A factory vehicle carries its load on a deck that rises 40 mm. Near the tail, one plate on each side wall guides the deck and takes its push when the vehicle brakes.

Positions are y from the drive axle (forward positive) and z from the floor, in mm.

- The side wall is flat, ends at y −733 and z 209, and has M4 threads at (−575, 190), (−610, 190), (−720, 190) and (−650, 68).
- The deck's bronze shoe is 15.8 wide and 23.8 high with round ends. Its centre is at y −636 and moves from z 137 to 177. It reaches to 0.8 from the wall.
- The shoe's shoulder runs 6.5 outside the wall; nothing fixed may touch it. The deck's side passes 9.5 outside the wall.
- The next cover on the wall ends at y −560.5.
- The lift, not this plate, must end the upward stroke.
- Worst push, all on one shoe: 2.1 kN lengthwise.
- Dry hall, oily dust. 200 a year, and one part should serve both sides.

The shoe's shoulder leaves 6.5 mm outside the wall, so the plate is 6 mm thick and keeps 0.5 mm of side play. It is laser cut from S235 and zinc plated. The slot is milled to 16 mm, which leaves the shoe 0.2 mm.

The slot is 66 mm long. The shoe needs 23.8 + 40 = 63.8 mm, so about 2 mm remain at the top and the cranks never drive the shoe into the end. At the bottom only 0.1 mm remains, so the lowered deck may come to rest there.

The shoe's flats are 8 mm high and enter the slot by 5.2 mm. With all of the push on one shoe, pressure is 2,100 / (8 × 5.2) = 50 MPa, which mild steel bears easily.

The deck passes close by, so the four M4 screws are countersunk. Both faces carry countersinks, each about 2.1 mm deep, so the same plate turns over for the other side. At 172 × 153 mm it covers the wall from the next cover to its rear end.

The model, in CadQuery:

```python
"""Rear guide plate."""

import cadquery as cq

SUNK = {4: 4.8, 5: 5.5, 6: 6.6, 8: 9}  # the hole under a countersink
SUNK_HEAD = 2.24  # ISO 10642 head, in diameters
PLATE = 4
THROW = 20
STROKE = 2 * THROW
CASTER_Y = -687
ROCKER_W = 80
WALL_TOP = 209
FLOOR_Z = 50
FLOOR_TOP = FLOOR_Z + PLATE
REAR_Y = CASTER_Y - ROCKER_W / 2 - 2 - PLATE
SILL_SLOTS = (-99, -209, -525, -650)
LOW_SCREW_Z, SEAM_Y = 68, -561
REAR_GUIDE_HOLES = [(-575, 190), (-610, 190), (-720, 190), (SILL_SLOTS[3], LOW_SCREW_Z)]
GUIDE_YS, GUIDE_Z, GUIDE_T = (110, -636), 137, 6
GUIDE_W = 16
GUIDE_FLAT = 8
OVERTRAVEL = 2


def guide_slot(plate, y):
    """Longer than the stroke, so that the cranks never drive the shoe into its end."""
    travel = GUIDE_FLAT + STROKE + OVERTRAVEL
    return (
        plate.copyWorkplane(cq.Workplane("YZ"))
        .moveTo(y, GUIDE_Z - GUIDE_FLAT / 2 + travel / 2)
        .slot2D(travel + GUIDE_W, GUIDE_W, 90)
        .extrude(GUIDE_T, combine="cut")
    )


def guide_plate_sinks(plate, points, size):
    """The deck passes over these screws, so they lie flush; both faces are countersunk, and one plate serves either side."""
    return (
        plate.copyWorkplane(cq.Workplane("ZY"))
        .pushPoints([(z, y) for y, z in points])
        .cskHole(SUNK[size], SUNK_HEAD * size, 90)
        .copyWorkplane(cq.Workplane("YZ", origin=(GUIDE_T, 0, 0)))
        .pushPoints(points)
        .cskHole(SUNK[size], SUNK_HEAD * size, 90)
    )


plate = (
    cq.Workplane("YZ")
    .moveTo((REAR_Y + SEAM_Y) / 2, (FLOOR_TOP + WALL_TOP - 2) / 2)
    .rect(SEAM_Y - REAR_Y, WALL_TOP - 2 - FLOOR_TOP)
    .extrude(GUIDE_T)
    .edges("|X")
    .fillet(3)
)
plate = guide_slot(plate, GUIDE_YS[1])
result = guide_plate_sinks(plate, REAR_GUIDE_HOLES, 4)
```
